The fixed jaw of a pair of crimping pliers is clamped between two hardened frame plates by two permanent fasteners. This is the more heavily loaded one.

- Stack: a 6.2 mm jaw shank between plates of 2.5 mm, 11.2 mm in all.
- Holes: 5.5 mm through all three, with a 90° countersink of 7.4 mm diameter in each plate's outer face.
- Load across the axis, shared by both plates: 3.8 kN in a normal heavy crimp, 10.9 kN in a single overload, with no lasting set.
- The joint must have no play, since any slip changes the crimp height.
- It is never dismantled. Hands and cables brush past both ends.
- 20,000 are needed a year.

A permanent joint without play calls for a rivet that fills its holes. The 5.5 mm shank has 2 × 23.8 = 47.5 mm² in double shear, so 10.9 kN gives 229 MPa.

The steel must carry that and still spread into a head. The rim grows from 5.5 to 7.0 mm, a stretch of 27%, which hardened alloy steel would not survive. I choose 23MnB4 heading wire, annealed, drawn and left unhardened. Ordered with at least 450 MPa yield it holds about 260 MPa in shear, a margin of 1.14 at overload.

The blank is cold headed and fits closely in the holes. Its second head is pressed into the other plate in one straight squeeze, which also swells the shank until it fills all three holes. Spinning would need less force, but it works mainly on the head and could leave the shank loose in the jaw. Both heads have a 45° cone that seats in the countersink, and the shank stays full size across the shear planes. The heads stand 0.2 mm proud with a bevelled edge, so they don't catch.

CAD program (CadQuery, mm):

```python
"""Large rivet."""

import cadquery as cq

PLATE_T = 2.5
GAP = 6.2
FACE = GAP / 2 + PLATE_T
CHAMFER = 0.2
LARGE_RIVET = (5.5, 7.4)


def both_sides(corners):
    """The outline through these corners and their images below the middle plane."""
    return corners + [(r, -z) for r, z in reversed(corners)]


def rivet_head(d, sink):
    rim = sink / 2 - CHAMFER
    return [(d / 2, FACE - (sink - d) / 2), (rim, FACE - CHAMFER), (rim, FACE), (rim - CHAMFER, FACE + CHAMFER)]


half = rivet_head(*LARGE_RIVET)

result = (
    cq.Workplane("XZ")
    .polyline(both_sides([*half, (0, half[-1][1])]))
    .close()
    .revolve(360, (0, 0, 0), (0, 1, 0))
)
```
